Design the wheel that takes a servo's third reduction and passes up to 86 N mm to the hardened steel pinion on which it is fixed. That pinion offers a seat of eight narrow lands on a 2.4 mm circle, 1.6 mm long. With z from the seat's lower end, the driving pinion is hardened steel too: nine teeth of module 0.3, shifted +0.5, with full teeth from z -0.4 to 1.8 and its axis 6.0 mm away. The mesh needs 0.08 mm of backlash, of which the driving pinion gives 0.022. Another gear turns above z 1.9, others below z -0.1, and the housing leaves a 10.4 mm bore. The bore of the pinion underneath, 1.22 mm on a 1.2 mm pin, must not close noticeably when the wheel goes on. It runs greased at 280 rpm; 50,000 a year.

With 10% lost to friction, the driving pinion pushes with about 86 / (4.65 x 0.9) = 21 N on a face 1.6 mm wide, through very small flanks. Flank pressure is estimated at 1,200 MPa stalled, too much for brass. The wheel is therefore 42CrMo4, bought tempered to 30 HRC and then turned, reamed and hobbed. Nothing is hardened after cutting, so bore and teeth stay true.

- **Teeth:** 31, which with nine gives the 6.0 mm centre distance. A shift of -0.5 balances the pinion's. The tips lie on 9.6 mm, inside the 10.4 mm housing. The teeth are thinned by 0.058 mm for the rest of the backlash.
- **Width:** 1.6 mm, the whole seat, well within the driving pinion's teeth.
- **Bore:** 2.38 mm H6, a 0.02 mm press, since steel on steel grips hard and more would close the pinion's bore further. A 0.1 mm chamfer leads it on. Even this press, reckoned as plain steel rings, squeezes the seat at about 600 MPa, which closes the pinion's bore by up to 0.01 mm, half its play on the pin. The bore is therefore honed back to 1.22 mm after the wheel is pressed on, with diamond, since the pinion is too hard for a reamer. The grit is washed out before the gear is greased.

The model, in CadQuery:

```python
"""Third wheel."""

import math
import cadquery as cq

MODULE = 0.3
BACKLASH = 0.08  # in a mesh: room for the scatter of the moulded seats, and for the gears' runout
STAGE_3 = (MODULE, 9, 31, BACKLASH)  # nine teeth leave a rim round the driving pinion's shaft
STAGE_4 = (MODULE, 8, 32, BACKLASH)
PRESSURE_ANGLE = 20
SHIFT = 0.5  # plus on the pinions, minus on the wheels: the centre distances stay standard
HOB_SINK = 0.03  # the pinions are hobbed so much deeper, which thins their teeth and clears the wheels' tips
WHEEL_3_PRESS = 0.02  # closes the pinion's bore, which is honed back to 1.22 after pressing
WHEEL_3_BORE = STAGE_4[0] * STAGE_4[1] - WHEEL_3_PRESS
WHEEL_3_W = 1.6
BREAK = 0.1


def wheel_d(stage):
    module, _, teeth = stage[:3]
    return module * (teeth + 2 * (1 - SHIFT))


def wheel_teeth(stage):
    """Their number, shift and thinning: the wheel gives all the backlash that the pinion doesn't."""
    return stage[2], -SHIFT, stage[3] - 2 * HOB_SINK * math.tan(math.radians(PRESSURE_ANGLE))


def tooth_outline(stage, teeth, shift, thinning, tip_d):
    """Involute teeth, the first on +x."""
    module, pressure = stage[0], math.radians(PRESSURE_ANGLE)
    pitch_r = module * teeth / 2
    base_r = pitch_r * math.cos(pressure)
    root_r, tip_r = pitch_r - (1.25 - shift) * module, tip_d / 2
    thickness = module * (math.pi / 2 + 2 * shift * math.tan(pressure)) - thinning

    def polar(r, angle):
        return r * math.cos(angle), r * math.sin(angle)

    def flank(r, middle, side):
        roll = math.acos(base_r / max(r, base_r))
        half = thickness / (2 * pitch_r) + math.tan(pressure) - pressure - math.tan(roll) + roll
        return polar(r, middle + side * half)

    step, mid_r = 2 * math.pi / teeth, (base_r + tip_r) / 2
    outline = cq.Workplane("XY").moveTo(*flank(root_r, 0, -1))
    for middle in (k * step for k in range(teeth)):
        outline = (
            outline.lineTo(*flank(base_r, middle, -1))
            .threePointArc(flank(mid_r, middle, -1), flank(tip_r, middle, -1))
            .threePointArc(polar(tip_r, middle), flank(tip_r, middle, 1))
            .threePointArc(flank(mid_r, middle, 1), flank(base_r, middle, 1))
            .lineTo(*flank(root_r, middle, 1))
            .threePointArc(polar(root_r, middle + step / 2), flank(root_r, middle + step, -1))
        )
    return outline.close()


stage = STAGE_3
width = WHEEL_3_W
bore = WHEEL_3_BORE

result = (
    tooth_outline(stage, *wheel_teeth(stage), wheel_d(stage))
    .extrude(width)
    .faces(">Z")
    .workplane(origin=(0, 0, width))
    .cskHole(bore, bore + 2 * BREAK, 90)
)
```
